We need the outer plate of a cradle that holds a worm gearbox on a tracked base. Datum is the sprocket axis, x toward the motor, z up.

On its inner side the gearbox brings a round register, 80 h8 and 3 mm high. On its outer side a bearing housing brings an 80 mm spigot, 2.5 mm long, under a 112 mm flange. The two must be coaxial and must not touch. Four M8 screws on a 95 mm circle, at 45° to the axes, run through housing and plate into the gearbox.

The plate stands on a cross tube 60 mm wide and 30 mm high, centred at x 127 with its top at z -50. A 6 mm tie from the inner plate arrives at x -88, z -3, with a tab 20 mm high. The motor's flange crosses the plate's plane from x 154 onward, above z 8. The sprocket takes up to 150 N m and 2,245 N of track pull, 96 mm outboard of the plate's inner face. 400 a year.

One through hole can centre both neighbours, which beats two features that must be lined up. The plate is 6 mm S235, laser-cut, and the 80 H8 hole is then bored, since a laser edge is no locating fit. The register fills 3 mm of it and the spigot 2.5 mm, so 0.5 mm stays between them. The bore is masked when the frame is coated.

Four 9 mm holes pass the M8 screws. The top edge is 58 mm above the axis, so the housing's 56 mm flange radius bears fully. Toward the motor the edge drops to z -11, 19 mm below the motor's flange.

A notch 60.7 mm wide sets the plate astride the cross tube, with legs reaching 25 mm down its sides, so that welds on three faces take the torque. At the back, a nose with a slot of 6.35 × 20.35 mm takes the tie's tab. A 6 mm hole near the top locates the plate in the welding jig.

The part in CadQuery (millimetres):

```python
"""Register plate. The cradle's outer plate. One bored 80 H8 hole centres the gearbox from one side and the bearing housing from the other.

It is drawn flat: x runs toward the motor, and y is the height above the ground, so the sprocket axis lies at x 0, y 218.
"""

import math
import cadquery as cq

SIDES = (-1, 1)  # along x: away from the motor, toward it
SPROCKET_Z = 218
WELD_PLAY = 0.35  # for welding: across the tie's tab, and on each side of the cross tube
JIG_D = 6
TUBE_W = 60
DRIVE_TUBE_X = 127
DRIVE_TUBE_TOP = 168
CRADLE_T = 6
CRADLE_TOP = SPROCKET_Z + 58
CRADLE_JIG = (-60, 266)
TIE_X = -88
TIE_Z = 215
TIE_TAB = 20
REGISTER_D = 80
GEAR_HALF = 72
GEAR_PCD = 95
FLANGE_ANGLES = (45, 135, 225, 315)


def outline(corners, thickness):
    """A flat plate through corners (x, y, radius)."""
    plate = cq.Workplane("XY").polyline([corner[:2] for corner in corners]).close().extrude(thickness)
    for x, y, radius in corners:
        plate = plate.edges(cq.selectors.NearestToPointSelector((x, y, thickness / 2))).fillet(radius)
    return plate


def polar(diameter, angles):
    return [(diameter / 2 * math.cos(math.radians(a)), diameter / 2 * math.sin(math.radians(a))) for a in angles]


def cradle_plate(centre, angles):
    shelf, low, back, nose = 207, 143, -GEAR_HALF, TIE_X - 11
    notch = [DRIVE_TUBE_X + way * (TUBE_W / 2 + WELD_PLAY) for way in SIDES]  # it sits astride the drive tube
    corners = [(back, low, 8), (notch[0], low, 2), (notch[0], DRIVE_TUBE_TOP, 4), (notch[1], DRIVE_TUBE_TOP, 4), (notch[1], low, 2), (notch[1] + 8, low, 2),
               (notch[1] + 8, shelf, 5), (95, shelf, 25), (30, CRADLE_TOP, 60), (back, CRADLE_TOP, 6), (back, TIE_Z + 25, 5), (nose, TIE_Z + 25, 6), (nose, TIE_Z - 25, 6),
               (back, TIE_Z - 25, 5)]
    return (
        outline(corners, CRADLE_T)
        .faces(">Z").workplane(origin=(0, SPROCKET_Z, CRADLE_T))
        .hole(centre)
        .pushPoints(polar(GEAR_PCD, angles)).hole(9)
        .faces(">Z").workplane(origin=(TIE_X, TIE_Z, CRADLE_T))
        .rect(CRADLE_T + WELD_PLAY, TIE_TAB + WELD_PLAY).cutThruAll()
    )


result = (
    cradle_plate(REGISTER_D, FLANGE_ANGLES)
    .faces(">Z").workplane(origin=(0, 0, CRADLE_T))
    .pushPoints([CRADLE_JIG]).hole(JIG_D)
)
```
